I need a small support for the end of a cable tray in an oven's steel frame. Take the tray's screw axis, at the tray's underside, as datum. The frame post's vertical side face is 20 mm away along the tray. The post is 38.1 mm square with 4 mm corner radii, and its middle lies 5.4 mm behind the axis. The tray is 1.2 mm sheet, ends 3 mm short of the post, and has a 12 x 5.5 mm slot along its length for an M5 x 10 screw, driven from above. Its side flanges hang down 18.8 mm below the datum; their inner faces are 49.8 mm in front of the axis and 13.8 mm behind. Heater leads run under the tray, so nobody can hold a nut there. Tray and cables weigh up to 4 kg on two supports. Indoors, dry. 900 a year.

The load is only 20 N at 20 mm from the post, so the screw decides the shape more than strength does. With no access from below, the thread has to be in the lug itself. I use 6.35 mm flat bar in S235, which gives an M5 screw more than a diameter of thread and welds readily to the post.

The bar is 19.05 mm wide. Centred on the screw, it reaches 9.5 mm forward, and the post's flat face begins at 9.6 mm, so the whole end meets flat steel. It also stays 4 mm clear of the tray's rear flange. The length is 32 mm: 20 mm to the post and 12 mm beyond the screw's axis. Bending at the weld is 400 N mm over 128 mm³, about 3 MPa.

The piece is sawn, drilled through and tapped. It is powder coated with the frame, with the thread masked.

The part in build123d (millimetres):

```python
"""Tray lug. About its tapped hole, with its top on z = 0; its end toward +x is welded to a rear post."""

from build123d import *

SKIN = 1.52
PLATE_6 = 6.35
TUBE = 38.1
HALF = 570
FRAME_X = HALF - SKIN
RAIL_X = FRAME_X - TUBE
TRAY_LUG = (32, 19.05)
TRAY_SCREW = (RAIL_X - 20, 864)
X, Y, Z = Vector(1, 0, 0), Vector(0, 1, 0), Vector(0, 0, 1)
CUT = Mode.SUBTRACT
ORIGIN = [(0, 0)]


def both(size):
    return (-size, size)


def rounded(w, h, r=0, places=ORIGIN):
    with BuildSketch() as shape:
        with Locations(*places):
            RectangleRounded(w, h, r) if r > 0 else Rectangle(w, h)
    return shape.sketch


def between(us, vs, r=0):
    return rounded(abs(us[1] - us[0]), abs(vs[1] - vs[0]), r, [(sum(us) / 2, sum(vs) / 2)])


def discs(d, places=ORIGIN):
    with BuildSketch() as shape:
        with Locations(*places):
            Circle(d / 2)
    return shape.sketch


def across(axis, level):
    """The sketch plane across an axis: (y, z) across x, (x, z) across y, (x, y) across z."""
    return {"x": Plane.YZ.offset(level), "y": Plane.XZ.offset(-level), "z": Plane.XY.offset(level)}[axis]


def prism(sketch, axis, span, mode=Mode.ADD):
    extrude(across(axis, min(span)) * sketch, max(span) - min(span), dir={"x": X, "y": Y, "z": Z}[axis], mode=mode)


def block(xs, ys, zs, mode=Mode.ADD):
    prism(between(xs, ys), "z", zs, mode)


def drill(d, axis, span, places=ORIGIN):
    prism(discs(d, places), axis, span, CUT)


(length, width), root = TRAY_LUG, RAIL_X - TRAY_SCREW[0]
with BuildPart() as part:
    block((root - length, root), both(width / 2), (-PLATE_6, 0))
    drill(5, "z", (-PLATE_6, 0))

result = part.part
```
